- Closes the gear room at the rear of a robot's elbow and carries the motor that rolls the forearm.
- Datum: the roll axis on the housing's milled rear face. The rim's outline is two arcs, R 74 about the datum and R 52 about a point 56.25 to the side, joined by tangents.
- Motor on that second axis: 60 square, pilot Ø50, M5 on Ø70. Its pinion, Ø47.5 over the tips, meshes with a gear on the roll axis.
- The gear's shaft ends in a sealed 40 × 52 × 7 bearing that this part holds, at up to 3,300 rpm.
- A Ø33.5 cable sleeve passes through on the roll axis and needs guiding.
- The room holds grease. Weight here loads the arm.
- 120 a year.

Gear mesh depends on this plate: it holds the motor, the bearing and hence their 56.25 mm centre distance. I mill bearing seat, motor pilot and dowel holes together from 6061-T6, which is light and stable enough at 12 mm thick.

Two 4 mm dowels set the plate on the housing, their holes within 0.025 mm. They are blind, so the pins can't work out and grease can't follow them. Five M5 screws clamp it.

The bearing's seat is 7.3 mm deep, leaving its outer ring 0.3 mm of float. Behind it a Ø34.2 bore guides the sleeve. The motor's Ø50 pilot bore goes right through, so the pinion can be fixed to the motor on the bench and passed in with it. The outline follows the rim, 2 mm inside it.

The model, in build123d:

```python
"""J4 motor plate."""

import math
from collections import namedtuple
from build123d import *

X, Y, Z = Vector(1, 0, 0), Vector(0, 1, 0), Vector(0, 0, 1)
CUT = Mode.SUBTRACT


def seat(way, x=0, y=0, z=0):
    """A place on a face: its z points out of the face."""
    return Plane((x, y, z), x_dir=Y if abs(way.X) == 1 else X, z_dir=way).location


def ring(on, circle, count, first=0):
    return [on * Rot(0, 0, first + 360 * k / count) * Pos(circle / 2, 0) for k in range(count)]


def spots(on, *points):
    return [on * Pos(*p) for p in points]


def polar(radius, angle):
    return radius * math.cos(math.radians(angle)), radius * math.sin(math.radians(angle))


CLEAR = {3: 3.4, 4: 4.5, 5: 5.5, 6: 6.6, 8: 9, 10: 11, 12: 13.5, 16: 17.5}  # ISO 273, medium
LEAD = 0.5
RING_PLAY = 0.02
Servo = namedtuple("Servo", "frame pilot circle screw flange shaft reach stator brake encoder watts torque grams")
SERVOS = {
    "Main": Servo(130, 110, 145, 8, 12, 22, 55, 150, 45, 40, 3000, 9.55, 14000),
    "Elbow": Servo(100, 95, 115, 8, 10, 19, 55, 130, 35, 35, 1500, 4.8, 6500),
    "Roll": Servo(60, 50, 70, 5, 6, 14, 30, 80, 32, 24, 400, 1.27, 1700),
    "Bend": Servo(60, 50, 70, 5, 6, 11, 21, 55, 30, 22, 200, 0.64, 1300),
    "Twist": Servo(40, 30, 46, 4, 5, 8, 21, 70, 30, 22, 150, 0.48, 700),
}
J4_BACK = 85
J4_MODULE = 1.25
J4_TEETH = (36, 54)
J4_OFFSET = J4_MODULE * sum(J4_TEETH) / 2
J4_PLATE = (72, 50)
J4_PLATE_T = 12
J4_LINER_GUIDE = 34.2
J4_PLATE_SCREWS = spots(seat(-X, J4_BACK), *(polar(65, a) for a in (75, 140, 220, 285)), (J4_OFFSET + 43, 0))
J4_DOWELS = spots(seat(-X, J4_BACK), polar(65, 105), polar(65, 250))
DOWEL_L, DOWEL_IN = 14, 8  # both holes are blind, so that the dowels are shut in
J4_BEARING = (40, 52, 7)  # 6808
FLOAT = 0.3  # behind the bearing's outer ring, which need not locate the shaft


def outline(points, plane=Plane.XY):
    """A face through corners (x, y) or (x, y, radius)."""
    ends, corner = [], [Vector(p[0], p[1]) for p in points]
    for k, p in enumerate(points):
        here, radius = corner[k], p[2] if len(p) > 2 else 0
        back, on = (corner[k - 1] - here).normalized(), (corner[(k + 1) % len(corner)] - here).normalized()
        if radius:
            half = math.radians(back.get_angle(on)) / 2
            run, rise = radius / math.tan(half), radius / math.sin(half) - radius
            ends.append((here + back * run, here + (back + on).normalized() * rise, here + on * run))
        else:
            ends.append((here,))
    edges = []
    for this, following in zip(ends, ends[1:] + ends[:1]):
        if len(this) == 3:
            edges.append(Edge.make_three_point_arc(*this))
        if (following[0] - this[-1]).length > 1e-6:
            edges.append(Edge.make_line(this[-1], following[0]))
    face = Face(Wire(edges))
    return plane * (face if face.normal_at().Z > 0 else -face)


def egg(big, small, apart, plane=Plane.XY):
    """Two circles on the x axis and their tangents."""
    angle = math.degrees(math.acos((big - small) / apart))
    a, b = Vector(polar(big, angle)), Vector(polar(small, angle)) + X * apart
    c, d = Vector(b.X, -b.Y), Vector(a.X, -a.Y)
    return plane * Face(Wire([Edge.make_three_point_arc(a, (-big, 0), d), Edge.make_line(d, c), Edge.make_three_point_arc(c, (apart + small, 0), b), Edge.make_line(b, a)]))


def stepped(start, *steps):
    """The profile of a shaft that begins at z = start: each step is (diameter, z of its end)."""
    points = [(0, start)]
    for d, end in steps:
        points += [(d, points[-1][1]), (d, end)]
    return points + [(0, points[-1][1])]


def bore(places, d, depth, above=0, lead=0):
    """Plain holes that go in from faces, with a lead-in where something is fitted."""
    profile = [(0, -depth), (d, -depth), (d, -lead), (d + 2 * lead, 0), (d + 2 * lead, above + 0.1), (0, above + 0.1)] if lead else stepped(-depth, (d, above))
    with Locations(*places):
        add(Solid.revolve(outline([(p[0] / 2, p[1]) for p in profile], Plane.XZ), 360, Axis.Z), mode=CUT)


def ream(places, d, depth):
    """Blind dowel holes, with the drill's run beyond the reamer."""
    profile = [(0, 0), (d / 2, 0), (d / 2, -depth), (d / 2 - 0.1, -depth), (d / 2 - 0.1, -depth - 1.5), (0, -depth - 1.5 - (d / 2 - 0.1) / math.tan(math.radians(70)))]
    with Locations(*places):
        add(Solid.revolve(outline(profile, Plane.XZ), 360, Axis.Z), mode=CUT)


def motor_screws(on, servo):
    return ring(on, SERVOS[servo].circle, 4, 45)


J4_PLATE_FACE = seat(-X, J4_BACK)
J4_PLATE_MOTOR = seat(Z, J4_OFFSET, 0, J4_PLATE_T)


def in_j4_plate(places):
    return [J4_PLATE_FACE.inverse() * p for p in places]


with BuildPart() as plate:
    extrude(egg(*J4_PLATE, J4_OFFSET), J4_PLATE_T)
    bore([seat(-Z)], J4_BEARING[1] + RING_PLAY, J4_BEARING[2] + FLOAT, lead=LEAD)
    bore([seat(-Z)], J4_BEARING[1] - 4, J4_BEARING[2] + 1)
    bore([seat(Z, z=J4_PLATE_T)], J4_LINER_GUIDE, J4_PLATE_T, lead=LEAD)
    bore([J4_PLATE_MOTOR], SERVOS["Roll"].pilot, J4_PLATE_T, lead=LEAD)
    bore(motor_screws(J4_PLATE_MOTOR, "Roll"), 5, J4_PLATE_T)
    bore(in_j4_plate(J4_PLATE_SCREWS), CLEAR[5], 0, J4_PLATE_T)
    ream([p * Rot(180, 0, 0) for p in in_j4_plate(J4_DOWELS)], 4, DOWEL_L - DOWEL_IN + 1)

result = plate.part
```
